Background: a fogging robot draws its air through the back of its white plastic skirt. The openings there need a guard that also looks tidy. Datum: centre of the middle opening, on the skirt's flat outer face, in mm.

- Skirt: three round openings, 36 across, at −42, 0 and 42 in a level row.
- Four M3 screws in a rectangle 124 wide and 54 high.
- Air: about 38 m³/h in all, at a speed of no more than 8 m/s.
- Nothing thicker than 4 may pass.
- Hands may lean on it; disinfectant mist settles on it.
- 500 a year.

The guard is a flat piece on a flat face, so it is die-cut from 2 mm white ABS sheet, the skirt's own colour, in one stroke with all its slots.

Slots 3 mm high keep out anything of 4 mm and pass more air than round holes of that width. There are seven in front of each opening, 34 mm long and 6 mm apart, so the bars between them are 3 mm too. Each group is a little shorter than the opening is wide, and 8 mm of solid sheet remain between groups, where the skirt backs them against a leaning hand.

About 1,460 mm² of slot lies over the three openings. At 38 m³/h the air passes at 0.0106 / 0.00146 = 7.2 m/s.

The plate measures 136 × 68 mm with 6 mm corners, which leaves 6 to 7 mm from the screws' centres to the edge.

The model, in CadQuery:

```python
"""Inlet grille."""

import cadquery as cq

CLEAR = {3: 3.4, 4: 4.5, 5: 5.5, 6: 6.6, 8: 9.2, 10: 10.5}
INLETS = (-42, 0, 42)
GRILLE_W = 136
GRILLE_H = 68
GRILLE_R = 6
GRILLE_T = 2
GRILLE_HOLES = (124, 54)
GRILLE_SLOT, GRILLE_SLOTS = (34, 3), [(x, 6 * j) for x in INLETS for j in range(-3, 4)]


result = (
    cq.Workplane("XY")
    .box(GRILLE_W, GRILLE_H, GRILLE_T, centered=(True, True, False))
    .edges("|Z")
    .fillet(GRILLE_R)
    .cut(cq.Workplane("XY").pushPoints(GRILLE_SLOTS).slot2D(*GRILLE_SLOT).extrude(GRILLE_T))
    .cut(
        cq.Workplane("XY")
        .rarray(*GRILLE_HOLES, 2, 2)
        .circle(CLEAR[3] / 2)
        .extrude(GRILLE_T)
    )
)
```
